Each of a robot's five mowing heads rides on a swivelling skid, and this piece keeps the swivel's bearing in its seat; 500 a year. The bearing, 28 mm outside with a seal 24 mm across, ends flush with the head's underside. From its upright axis, M4 threads lie 21 mm to either side, 11 mm ahead and 19 mm behind, and the skid's 18 mm stem turns on the axis. If a root holds the skid while the deck is lifted, about 125 N pulls down on the bearing, in mud and wet grass.

Only the bearing's outer ring may be touched, because the inner one turns with the skid. A 25 mm bore overlaps the 28 mm ring by 1.5 mm all round, clears the seal, and leaves 3.5 mm round the stem so that mud can fall out.

A flat plate does this, laser cut from 4 mm aluminium 6061 and anodised against the wet. The front pair of screws lies nearer the axis and takes most of the 125 N, about 40 N each, so thickness is a matter of handling rather than strength.

The plate is 54 by 50 mm, with 3 mm corners. The threads aren't centred on the bearing, so neither is the bore: the plate reaches 21 mm ahead of the axis and 29 behind, which leaves 10 mm from each row of 4.5 mm holes to its edge.

The model, in build123d:

```python
"""Skid flange, as it sits in the head. The origin is on the mowing spindle, level with the lower face of its disc, and the front is -y.
The bearing's upright axis is at x = 0, y = -207, and the plate's upper face, at z = 93, lies against the head's underside."""

import math
from typing import NamedTuple
from build123d import *

SKID_Y = -207
NOSE_FRONT = -228
NOSE_REAR = -178
NOSE_Z = 93
FLANGE_W, FLANGE_T, FLANGE_BORE, FLANGE_SCREW_X, FLANGE_SCREW_Y = 54, 4, 25, 21, (-188, -218)
CLEAR = {3: 3.4, 4: 4.5, 5: 5.5, 6: 6.6, 8: 9, 10: 10.5}
SIDES = (1, -1)


def sin(angle):
    return math.sin(math.radians(angle))


def tan(angle):
    return math.tan(math.radians(angle))


def oblong(x0, x1, y0, y1, r=0):
    return [(x0, y0, r), (x1, y0, r), (x1, y1, r), (x0, y1, r)]


def neighbours(corners):
    points = [Vector(c[0], c[1]) for c in corners]
    return [(p, (points[k - 1] - p).normalized(), (points[(k + 1) % len(points)] - p).normalized(), c[2] if len(c) > 2 else 0)
            for k, (p, c) in enumerate(zip(points, corners))]


def outline(corners):
    """A face through corners (x, y) or (x, y, radius)."""
    bends = []
    for p, back, on, r in neighbours(corners):
        half = back.get_angle(on) / 2
        bends.append((p + back * r / tan(half), p + (back + on).normalized() * (r / sin(half) - r), p + on * r / tan(half)) if r else (p, p, p))
    edges = []
    for (a, m, b), following in zip(bends, bends[1:] + bends[:1]):
        edges += [Edge.make_three_point_arc(a, m, b)] if (a - b).length > 1e-6 else []
        edges += [Edge.make_line(b, following[0])] if (b - following[0]).length > 1e-6 else []
    face = Face(Wire(edges))
    return face if face.normal_at().Z > 0 else -face


def disc(at, d):
    return Face(Wire.make_circle(d / 2, Plane((at[0], at[1], 0))))


def pierced(face, places, d):
    return face.cut(*[disc(p, d) for p in places]).face()


class Sheet(NamedTuple):
    face: Face
    thickness: float
    on: Plane = Plane.XY
    flanges: tuple = ()


def fold(sheet):
    """Sheet metal or cloth: the base face and its edge flanges."""
    t = sheet.thickness

    def leaves(face, place, flanges):
        yield place * Solid.extrude(face, (0, 0, t))
        for f in flanges:
            centre = (0, 0, t + f.radius if f.angle > 0 else -f.radius)
            section = Plane.XZ.location * outline(oblong(0, f.width, 0, t))
            yield place * f.edge * Solid.revolve(section, abs(f.angle), Axis(centre, (math.copysign(1, f.angle), 0, 0)))
            yield from leaves(f.face, place * f.edge * Pos(centre) * Rot(f.angle, 0, 0) * Pos(-Vector(centre)), f.more)

    add(list(leaves(sheet.face, sheet.on.location, sheet.flanges)))


FLANGE_SCREWS = [(s * FLANGE_SCREW_X, y) for s in SIDES for y in FLANGE_SCREW_Y]


def skid_flange_sheet():
    face = pierced(outline(oblong(-FLANGE_W / 2, FLANGE_W / 2, NOSE_FRONT, NOSE_REAR, 3)), FLANGE_SCREWS, CLEAR[4])
    return Sheet(pierced(face, [(0, SKID_Y)], FLANGE_BORE), FLANGE_T, Plane.XY.offset(NOSE_Z - FLANGE_T))


with BuildPart() as flange:
    fold(skid_flange_sheet())

result = flange.part
```
